Guests see this cover on the tray side of a serving robot's left pillar. Datum in mm: the ground midway between the wheels; distances count outward from the middle. Trays reach out to 208.5, a steel upright's face lies at 212, the outer cover meets this one at 218, and the base's top ends at z 328. The pillar spans y −160 to 155 at z 400, and 45 to 230 at z 1,040; its tip is at z 1,107. Steel standoffs 7.1 thick reach through at z 346.5, 525.5, 704.5 and 883.5 (y −92/72, −42/98, 8/124, 58/150), at z 585.5 (y 8/98) and 824.5 (y 58/124), which are spares for a three-tray layout and whose 9.5 screw heads hold this cover on, and at z 1,092 (y 129/159). A 38 cable window lies at y 144, z 1,060. Tray frames, their undersides 13.5 below their standoffs, and a 4 kg head with oval necks, 100 wide round y 144 and with undersides at z 1,031, must rest here until bolted. Rooms reach 35 °C. 3,000 a year.

A long shell with rounded edges, many holes and small supports comes out of one injection mould. PC-ABS is tough enough for knocks from dishes. Only 3 mm lie between the visible face at 209 and the upright, and that is the wall.

The standoffs carry the bolts' force to steel, so the cover only has to let them through. It shrinks and swells while the steel hardly does, and the error grows with distance. The holes therefore grow too, from 7.8 mm near mid-height to 9.8 mm at the head.

Under each tray bolt, a ledge 30 mm wide and 14 mm deep carries the frame, which leaves both hands free for the screws. A raised arc 74 mm wide carries the head's neck, but 0.8 mm low, so one hand lifts the head while its first screws start. Nor does it keep the head upright: the weight lies about 30 mm ahead of the neck's middle, and the round seat is flat for only 6 mm each way, so a head let go tips forward. That misses the need to rest here until bolted; a stand on the base's top must prop the head's chin until all four neck screws are in. Bevelled collars round the tray bolts lead the frames in.

Six sunk screws near the front and rear edges, at three heights, hold the outer cover. A shallow seam follows the front edge.

The model, in build123d:

```python
"""Left inner cover."""

import math
from functools import cache
from build123d import *

WALL = 3
SEAM = 0.3
GROOVE, GROOVE_DEPTH = 1.5, 0.8  # the seams that are moulded in
DRAFT, PIN_DRAFT = 1, 0.6
RIM_X = 218  # where the white sides meet the black middle
INNER_X = 209  # the pillars' inner faces
TIP_Z = 1107
SIDE_ROWS = [
    (24, -196, 206, 28, 74),
    (110, -202, 210, 32, 78),
    (190, -201, 209, 32, 78),
    (250, -196, 201, 32, 72),
    (300, -188, 180, 32, 64),
    (345, -177, 162, 32, 56),
    (400, -160, 155, 32, 50),
    (480, -136, 157, 32, 46),
    (650, -82, 181, 32, 44),
    (860, -16, 211, 32, 42),
    (980, 22, 228, 32, 40),
    (1040, 45, 230, 31, 38),
    (1075, 68, 219, 22, 34),
    (1097, 93, 199, 13, 26),
    (1108, 120, 172, 7, 13),
]
SIDE_STATIONS = [24, 66, 110, 150, 190, 225, 260, 295, 330, 365, 400, 440, 480, 530, 590, 650, 720, 790, 860, 915, 960, 995, 1022, 1045, 1063, 1078, 1089, 1097, 1103, 1108]
COVER_SCREW_Z, COVER_SCREW_INSET, COVER_WELL_X = (420, 770, 1005), 27, 224
EDGE_SEAM_INSET, EDGE_SEAM_TOP = 18, 1078  # the seam behind the inner covers' front edge
COVER_PLAY, COVER_STRAY, COVER_MIDDLE_Z = 0.7, 0.005, 700  # the inner covers' holes grow with their distance from the middle, for shrinkage and heat
COLLAR, LEDGE, NECK_SEAT = (12, 1.8), (30, 1.8, 14), (2, 2.5, 10)  # on the inner covers: they lead in and carry frames and head until these are bolted
SADDLE_TOP = 328
WELL_D, WELL_BORE, WELL_FLOOR = 14, 9, 2.5
TRAY_PITCH = 179
TRAY_Z = [341 + k * TRAY_PITCH for k in range(4)]
PAD_T = 2
NECK_Y, NECK_END = 144, 163
NECK_ROWS = [(INNER_X + 1, 50, 1030, 1104, 44, 24), (196, 46, 1041, 1103.5, 38, 20), (183, 40, 1055, 1103, 29, 15), (171, 33, 1071, 1102.5, 17, 11), (NECK_END, 28, 1082, 1102, 9, 9)]
NECK_SCREW_Z = 1092
NECK_SCREW_PITCH = 30
NECK_CABLE_Z, PILLAR_HOLE_D = 1060, 38  # the head's leads lie coiled in the necks, and two fingers draw them out through this window
NECK_SCREWS = [(NECK_Y + s * NECK_SCREW_PITCH / 2, NECK_SCREW_Z) for s in (1, -1)]
CLEAR = {3: 3.4, 3.5: 4, 4: 4.5, 5: 5.5, 6: 6.6}
SLEEVE_D = 7.1
FRAME_T = 3.04
SIGNS = (1, -1)
WEB_X = INNER_X + WALL  # the uprights' inner faces
TRAY_BOLT_RISE = 5.5
TRAY_BOLT_Y = [(58 - 50 * k, 150 - 26 * k) for k in (3, 2, 1, 0)]
TRAY_BOLTS = [(y, z + TRAY_BOLT_RISE) for z, pair in zip(TRAY_Z, TRAY_BOLT_Y) for y in pair]
SPARE_BOLTS = [(y, z + TRAY_BOLT_RISE) for z, k in ((580, 1), (819, 2)) for y in (TRAY_BOLT_Y[k + 1][0], TRAY_BOLT_Y[k][1])]  # the three-tray layout, which takes 2 mm washers
FRAME_UNDER = -PAD_T - WALL - FRAME_T  # below the tray's surface
X = Vector(1, 0, 0)


def slope(degrees):
    return math.tan(math.radians(degrees))


def block(x0, x1, y0, y1, z0, z1):
    return Solid.make_box(x1 - x0, y1 - y0, z1 - z0, Plane((x0, y0, z0)))


def peg(at, way, d, length, draft=0):
    """A round peg or hole from a point along a direction; a draft widens it on its way."""
    plane = Plane(at, z_dir=way)
    return Solid.make_cone(d / 2, d / 2 + length * slope(draft), length, plane) if draft else Solid.make_cylinder(d / 2, length, plane)


def well(at, way, length=40):
    """The sleeve round a sunk screw, from its seat out to the wall."""
    return peg(at, way, WELL_D, length, DRAFT)


def well_bore(at, way, hole, length=40):
    """The room for a sunk screw's head and shank."""
    return peg(Vector(at) + way * WELL_FLOOR, way, WELL_BORE, length, DRAFT) + peg(Vector(at) - way, way, hole, WELL_FLOOR + 2)


def along(rows, at):
    """The row at a place between the given ones, on curves that never overshoot them."""
    k = max(0, min(sum(r[0] <= at for r in rows) - 1, len(rows) - 2))
    h = rows[k + 1][0] - rows[k][0]
    t = (at - rows[k][0]) / h

    def rate(j, i):
        near = rows[max(j - 1, 0):j + 2]
        rates = [(b[i] - a[i]) / (b[0] - a[0]) for a, b in zip(near, near[1:])]
        return 2 * rates[0] * rates[-1] / (rates[0] + rates[-1]) if rates[0] * rates[-1] > 0 else 0

    return [(1 + 2 * t) * (1 - t) ** 2 * rows[k][i] + t * (1 - t) ** 2 * h * rate(k, i) + t * t * (3 - 2 * t) * rows[k + 1][i] + t * t * (t - 1) * h * rate(k + 1, i) for i in range(1, len(rows[0]))]


def side_row(z, wall=0):
    """Front edge, rear edge, crown and shoulder of the side at a height, drawn in by a wall."""
    front, rear, crown, shoulder = along(SIDE_ROWS, z)
    lean = [math.hypot(1, b - a) for a, b in zip(along(SIDE_ROWS, z - 1), (front, rear, crown))]
    return front + wall * lean[0], rear - wall * lean[1], crown - wall * lean[2], shoulder - wall / 2


def pillar_outline(x, inset, foot):
    """The pillar seen from the side, drawn in all round; less so at its tip."""
    stations = [foot, *[z for z in SIDE_STATIONS if SADDLE_TOP + 10 < z < TIP_Z - 5]]
    rows = [(z, *side_row(z, min(inset, WALL / 2 + inset / 4 + (TIP_Z - z) / 8))) for z in stations]
    tip = (x, sum(SIDE_ROWS[-1][1:3]) / 2, TIP_Z - min(inset, WALL / 2 + inset / 8))
    curve = Edge.make_spline([*[(x, front, z) for z, front, *_ in rows], tip, *[(x, rear, z) for z, _, rear, *_ in rows[::-1]]])
    return Wire([curve, Edge.make_line(curve @ 1, curve @ 0)])


def cover_screws():
    """Where the inner and the outer cover of a pillar are screwed together."""
    return [(y, z) for z in COVER_SCREW_Z for y in side_row(z, COVER_SCREW_INSET)[:2]]


def oblong(plane, middle, half, low, high, lower_r, upper_r):
    """An oblong on a plane, with one radius at its lower corners and one at its upper."""
    with BuildSketch(plane) as outline:
        with Locations((middle, (low + high) / 2)):
            Rectangle(2 * half, high - low)
        lower, upper = outline.vertices().group_by(Axis.Y)
        fillet(lower, lower_r)
        fillet(outline.vertices().group_by(Axis.Y)[-1], upper_r)
    return outline.sketch.face().outer_wire()


def moulding(skin, core):
    """A moulded piece: its outer body less the room that the mould's core takes."""
    with BuildPart() as piece:
        add(skin)
        add(core, mode=Mode.SUBTRACT)
    return piece.part


@cache
def inner_cover_skin():
    with BuildPart() as skin:
        add(Solid.make_loft([pillar_outline(x, inset, SADDLE_TOP - 8) for x, inset in ((RIM_X + 1, 0), (INNER_X + 3.5, 3.5), (INNER_X, 12))]))
        with BuildSketch(Plane.XZ):  # the lower edge, with its draft
            Polygon((INNER_X - 2, SADDLE_TOP + 2 * SEAM), (INNER_X - 2, SADDLE_TOP - 20), (RIM_X + 4, SADDLE_TOP - 20), (RIM_X + 4, SADDLE_TOP + SEAM), align=None)
        extrude(amount=300, both=True, mode=Mode.SUBTRACT)
        add([well((COVER_WELL_X, y, z), -X, COVER_WELL_X - INNER_X - 1) for y, z in cover_screws()])
        add([well_bore((COVER_WELL_X, y, z), -X, CLEAR[3.5]) for y, z in cover_screws()], mode=Mode.SUBTRACT)
        with BuildSketch(Plane.YZ.offset(INNER_X)):  # the seam behind the front edge
            with BuildLine():
                heights = [SADDLE_TOP - 8, *[z for z in SIDE_STATIONS if SADDLE_TOP + 10 < z <= EDGE_SEAM_TOP]]
                near, far = (Spline(*[(side_row(z, EDGE_SEAM_INSET + s * GROOVE / 2)[0], z) for z in heights]) for s in SIGNS)
                Line(near @ 0, far @ 0)
                Line(near @ 1, far @ 1)
            make_face()
        extrude(amount=GROOVE_DEPTH, both=True, mode=Mode.SUBTRACT)
        add([peg((INNER_X - COLLAR[1], y, z), X, COLLAR[0], COLLAR[1] + 1, 35) for y, z in TRAY_BOLTS])
        with BuildSketch(Plane.YZ.offset(INNER_X)):  # ledges
            with Locations(*[(y, z - TRAY_BOLT_RISE + FRAME_UNDER - LEDGE[1] / 2) for y, z in TRAY_BOLTS]):
                Rectangle(*LEDGE[:2])
        extrude(amount=-LEDGE[2], taper=PIN_DRAFT)
        _, half, low, high, lower_r, upper_r = NECK_ROWS[0]
        wide, proud, rise = NECK_SEAT
        with BuildSketch(Plane.YZ.offset(INNER_X)):  # the neck's seat
            for grow, mode in ((wide, Mode.ADD), (0, Mode.SUBTRACT)):
                add(Face(oblong(Plane.XY, NECK_Y, half + grow, low - grow, high, lower_r + grow, upper_r)), mode=mode)
            with Locations((NECK_Y, low)):
                Rectangle(2 * half, 2 * rise, mode=Mode.INTERSECT)
        extrude(amount=-proud)
        add([peg((INNER_X - 3, y, z), X, SLEEVE_D + COVER_PLAY + round(COVER_STRAY * abs(z - COVER_MIDDLE_Z), 1), 8) for y, z in TRAY_BOLTS + SPARE_BOLTS + NECK_SCREWS], mode=Mode.SUBTRACT)
        add(peg((INNER_X - 1, NECK_Y, NECK_CABLE_Z), X, PILLAR_HOLE_D + 2, 6), mode=Mode.SUBTRACT)
    return skin.part


@cache
def inner_cover_core():
    with BuildPart() as core:
        add(Solid.make_loft([pillar_outline(x, inset, SADDLE_TOP - 12) for x, inset in ((RIM_X + 2, 2.6), (WEB_X + 2.5, 5.6), (WEB_X, 12.5))]))
        add(block(RIM_X - SEAM, RIM_X + 60, -300, 300, SADDLE_TOP - 60, TIP_Z + 60))
        add([well((COVER_WELL_X, y, z), -X) for y, z in cover_screws()], mode=Mode.SUBTRACT)
    return core.part


@cache
def make_inner_cover_right():
    return moulding(inner_cover_skin(), inner_cover_core())


with BuildPart() as cover:
    add(mirror(make_inner_cover_right(), Plane.YZ, mode=Mode.PRIVATE))

result = cover.part
```
